A palletizing robot's waist stands on this part, which joins it to a welded stand and lets the cables in from one side. Measured from the middle of the underside, eight M20 studs rise at (±250, ±190) and (±190, ±250); the waist reducer's Ø260 carrier seats 160 mm up and takes nine M16 screws on Ø190 from below, and a Ø62 cable sleeve is pressed in on the axis beneath it. A 192 × 158 connector plate stands upright 340 mm out, and on the same side, 240 out, a stop post with a Ø50 foot sinks 68 deep from a mouth 184 up. Six M5 screws hold the plate, and an M6 screw inside takes the earth lead. With x toward the plate, a Ø8 pin that sets the zero of the waist, J1, drops in from above at (214, 66), 168 up, and a G1/4 elbow at (0, 46) drains the reducer's grease from under the carrier. The waist tilts with up to 17,640 N m in an emergency stop, and a crash puts 54 kN sideways on the post, 47 mm above its mouth; 200 are needed a year.

Tilt, a crash load and a way for cables call for a deep hollow body, and it never moves, so weight matters little. I sand cast it in grey iron, with one core for the cone and the cable tunnel.

The 620 mm square flange puts the studs in its corners, clear of the cone. When the waist tilts along a diagonal, the worst stud sees 17,640 × 0.311 / 0.394 = 13.9 kN, little for M20. Only a 580 mm square sole, 4 mm proud, is milled to sit on the stand.

Under the carrier the roof is 30 mm thick, and the cone is open below it, so that the M16 screws can be reached.

The crash decides the post's seat: 54 kN × 47 mm is 2,540 N m. A Ø104 pad surrounds the mouth, and the boss runs down into the tunnel between two gussets. The estimated 180 MPa of tension there is high for grey iron, so this is the place to test first.

The part in FreeCAD (millimetres):

```python
"""Base."""

import math
import FreeCAD as App
import Part
from FreeCAD import Vector


def ring_of(circle, count):
    return [(circle / 2 * math.cos(a), circle / 2 * math.sin(a)) for a in (math.radians(360 * k / count) for k in range(count))]


def corners(x, y):
    return [(x, y), (-x, y), (-x, -y), (x, -y)]


def upper(z, x=0.0, y=0.0):
    return App.Placement(Vector(x, y, z), App.Rotation())


def under(z, x=0.0, y=0.0):
    """A face that looks down; its y runs against the piece's."""
    return App.Placement(Vector(x, y, z), App.Rotation(Vector(1, 0, 0), 180))


def turned(outline, at=App.Placement()):
    """A solid of revolution about the z of at, from its corners (radius, z)."""
    points = [Vector(r, 0, z) for r, z in outline]
    solid = Part.Face(Part.makePolygon(points + points[:1])).revolve(Vector(0, 0, 0), Vector(0, 0, 1), 360)
    return solid.transformed(at.toMatrix())


def holes(face, spots, d, depth, kind="drilled", through=False, sink=None):
    """Like holes in a face that looks along its z, as the solids to take away. In a tapped hole, depth is that of the thread.

    kind is "drilled", "tapped" or "reamed"; sink is a counterbore or spot face: diameter, depth.
    """
    r = d / 2
    if sink:
        outline = [(0, 3), (sink[0] / 2, 3), (sink[0] / 2, -sink[1]), (r, -sink[1])]
    else:
        outline = [(0, 3), (r, 3)]
    if through:
        outline += [(r, -depth - 3), (0, -depth - 3)]
    else:
        if kind == "tapped":
            core, full, deep = d - COARSE[d], depth, depth + 3 * COARSE[d]
        elif kind == "reamed":
            core, full, deep = d - 0.2, depth + 1.5, depth + 2
        else:
            core, full, deep = d, depth, depth
        outline.append((r, -full))
        if kind != "drilled":
            outline += [(core / 2, -full), (core / 2, -deep)]
        outline.append((0, -deep - POINT * core))
    return [turned(outline, face * upper(0, x, y)) for x, y in spots]


COARSE = {3: 0.5, 4: 0.7, 5: 0.8, 6: 1, 8: 1.25, 10: 1.5, 12: 1.75, 16: 2, 20: 2.5}
CLEARANCE = {3: 3.4, 4: 4.5, 5: 5.5, 6: 6.6, 8: 9, 10: 11, 12: 13.5, 16: 17.5, 20: 22}
G_QUARTER = 13.16
POINT = 0.3  # height of a drill's point, in diameters
LEAD_IN = 1
STOCK = 3  # left on a casting where it is machined
DRAFT = 1.5
RISE = 8  # a facing cut clears so far above its face
SLIP = 0.03
STAND_H = 370
TABLE_Z = 600  # the face of the J1 reducer that carries the turntable
J1_CARRIER, J1_OUTPUT, J1_OUTPUT_SCREWS = 260, 70, (190, 9)
BASE_BOLTS = corners(250, 190) + corners(190, 250)
BASE, BASE_R, BASE_T, SOLE, SOLE_H = 620, 95, 32, 580, 4
BASE_H, CONE_FOOT, CONE_TOP, BASE_WALL = 172, 282, 186, 16
BASE_SEAT_Z = TABLE_Z - J1_OUTPUT - STAND_H
BASE_ROOF_Z = BASE_SEAT_Z - 30
BOX_END, BOX_W, BOX_H, BOX_WALL, BOX_FLOOR = 340, 200, 168, 16, 30
SLEEVE_FIT = 62
STOP_CIRCLE = 480
STOP_BOSS = 80
STOP_SCREW = 12
STOP_POST_DEEP = 68
STOP_POST_THREAD = 13
POST_FOOT = 50
POST_PAD = 104
POST_PAD_H = 16
POST_GUSSETS = 150
BOX_FACE_Z = (BOX_H + SOLE_H) / 2
BOX_FACE = App.Placement(Vector(BOX_END, 0, BOX_FACE_Z), App.Rotation(Vector(1, 1, 1), 120))  # its x along y, its y along z
BASE_FACED, ROOF_FACED = 350, 230
seat_depth, sleeve_depth = BASE_H - BASE_SEAT_Z, BASE_H - BASE_ROOF_Z + 4
BASE_SEAT = turned([
    (0, RISE), (BASE_FACED / 2, RISE), (BASE_FACED / 2, 0),
    (J1_CARRIER / 2 + LEAD_IN, 0), (J1_CARRIER / 2, -LEAD_IN), (J1_CARRIER / 2, -seat_depth),
    (SLEEVE_FIT / 2 + LEAD_IN, -seat_depth), (SLEEVE_FIT / 2, -seat_depth - LEAD_IN), (SLEEVE_FIT / 2, -sleeve_depth),
    (0, -sleeve_depth),
], upper(BASE_H))
BASE_CARRIER_HOLES = holes(under(BASE_ROOF_Z), ring_of(*J1_OUTPUT_SCREWS), CLEARANCE[16], 30, through=True)
BASE_STUD_HOLES = holes(upper(BASE_T), BASE_BOLTS, CLEARANCE[20], BASE_T, through=True, sink=(40, 2))
BASE_CLAMP_HOLES = holes(upper(BASE_T), corners(205, 297), 8, BASE_T - SOLE_H, "tapped", True)  # hold it on the mill
POST_Z = BOX_H + POST_PAD_H
post_r = (POST_FOOT + SLIP) / 2
BASE_STOP_SEAT = turned([
    (0, RISE), (post_r + LEAD_IN, RISE), (post_r + LEAD_IN, 0), (post_r, -LEAD_IN),
    (post_r, -STOP_POST_DEEP), (0, -STOP_POST_DEEP),
], upper(POST_Z, STOP_CIRCLE / 2))
BASE_STOP_HOLE = holes(upper(POST_Z - STOP_POST_DEEP, STOP_CIRCLE / 2), [(0, 0)], STOP_SCREW, STOP_POST_THREAD, "tapped", True)
BASE_BOSS_Z = POST_Z - STOP_POST_DEEP - STOP_POST_THREAD  # the post's boss hangs into the cables' tunnel, between two gussets
EARTH_FACE = App.Placement(Vector((STOP_CIRCLE + STOP_BOSS) / 2, 0, BASE_BOSS_Z + 8), App.Rotation(Vector(0, 1, 0), 90))
BASE_EARTH = holes(EARTH_FACE, [(0, 0)], 6, 12, "tapped")  # in its bare face
BASE_DRAIN = holes(upper(BASE_SEAT_Z), [(0, 46)], G_QUARTER, BASE_SEAT_Z - BASE_ROOF_Z, "tapped", True, (24, 3))  # J1's grease leaves under the carrier
BOX_SCREWS = holes(BOX_FACE, corners(89, 71) + [(0, 71), (0, -71)], 5, 10, "tapped")
ZERO_PIN = 8
J1_ZERO = (214, 66)
BASE_ZERO = holes(upper(BOX_H), [J1_ZERO], ZERO_PIN, 12, "reamed")


def belt(wheels, z=0.0, inset=0.0):
    """The outline of a belt that runs anticlockwise round four wheels (x, y, r), one in each corner of a rectangle."""
    arcs = []
    for k, (x, y, r) in enumerate(wheels):
        angles = [math.radians(90 * k + a) for a in (0, 45, 90)]
        arcs.append([Vector(x + (r - inset) * math.cos(a), y + (r - inset) * math.sin(a), z) for a in angles])
    edges = []
    for arc, following in zip(arcs, arcs[1:] + arcs[:1]):
        edges.append(Part.Arc(*arc).toShape())
        edges.append(Part.LineSegment(arc[2], following[0]).toShape())
    return Part.Wire(edges)


def slab(wheels, end):
    """A belt's outline carried from the parting at SOLE_H to end, with draft."""
    slope = math.tan(math.radians(DRAFT))
    return Part.makeLoft([belt(wheels, z, abs(z - SOLE_H) * slope) for z in sorted((SOLE_H, end))], True, True)


def rim_edges(shape, level):
    """The edges of shape that lie flat at this level."""
    return [e for e in shape.Edges if abs(e.BoundBox.ZMin - level) < 1e-3 and abs(e.BoundBox.ZMax - level) < 1e-3]


def rounded_square(side, r):
    return [(x, y, r) for x, y in corners(side / 2 - r, side / 2 - r)]


def base_cores():
    """The inside of the cone, with a pad under its roof for the carrier's screws; and the way for the cables to it from the connector plate."""
    roof, foot = BASE_ROOF_Z + 2, CONE_FOOT - BASE_WALL - 2
    hollow = turned([
        (0, -25), (foot - 1, -25), (foot, SOLE_H), (foot - 2, BASE_T - 6), (CONE_TOP - 3, roof - 10), (CONE_TOP - 16, roof),
        (ROOF_FACED / 2 + 2, roof), (ROOF_FACED / 2, BASE_ROOF_Z), (0, BASE_ROOF_Z),
    ])
    half, low, high = BOX_W / 2 - BOX_WALL - 4, BOX_FLOOR - BOX_FACE_Z, BOX_H - BOX_WALL - 8 - BOX_FACE_Z
    mouth = belt([(x, (low + high) / 2 + y, 14) for x, y in corners(half - 14, (high - low) / 2 - 14)], 20)
    tunnel = Part.Face(mouth).extrude(Vector(0, 0, -235)).transformed(BOX_FACE.toMatrix())
    x, r = STOP_CIRCLE / 2, STOP_BOSS / 2
    boss = Part.makeLoft([
        belt([(x + r - 8, y - 8, 8), (x - r + 30, y - 30, 30), (x - r + 30, 30 - y, 30), (x + r - 8, 8 - y, 8)], z)
        for y, z in ((r, BASE_BOSS_Z), (POST_GUSSETS / 2, BOX_H - BOX_WALL))
    ], True, True)
    return hollow, tunnel.cut(boss)


def base_skin():
    foot = slab(rounded_square(BASE, BASE_R), BASE_T)
    foot = foot.makeFillet(6, rim_edges(foot, BASE_T))
    sole = slab(rounded_square(SOLE, BASE_R - 25), -STOCK)
    cone = turned([
        (0, BASE_T - 2), (CONE_FOOT + 8, BASE_T - 2), (CONE_FOOT + 6, BASE_T + 0.5), (CONE_FOOT - 5, BASE_T + 7), (CONE_TOP + 4, BASE_H - 12),
        (CONE_TOP - 6, BASE_H - 4), (BASE_FACED / 2 - 2, BASE_H - 3), (BASE_FACED / 2 - 4, BASE_H + STOCK), (0, BASE_H + STOCK),
    ])
    box = slab([(BOX_END - 4, BOX_W / 2 - 10, 10), (150, BOX_W / 2 - 10, 10), (150, 10 - BOX_W / 2, 10), (BOX_END - 4, 10 - BOX_W / 2, 10)], BOX_H)
    box = box.makeFillet(5, rim_edges(box, BOX_H))
    pad = turned([(0, -POST_PAD_H - 4), (POST_PAD / 2 + 6, -POST_PAD_H - 4), (POST_PAD / 2, 0), (0, 0)], upper(POST_Z, STOP_CIRCLE / 2))
    return foot.fuse([sole, cone, box, pad]).removeSplitter()


base = base_skin()
for core in base_cores():
    base = base.cut(core)
# faced flat under the sole and at the end of the box
base = base.common(Part.makeBox(BOX_END + 400, 800, 300, Vector(-400, -400, 0)))
for seat in (BASE_SEAT, BASE_STOP_SEAT):
    base = base.cut(seat)
base = base.cut(BASE_CARRIER_HOLES + BASE_STUD_HOLES + BASE_CLAMP_HOLES + BASE_STOP_HOLE + BASE_EARTH + BASE_DRAIN + BASE_ZERO + BOX_SCREWS)

result = base.removeSplitter()
Part.show(result)
```
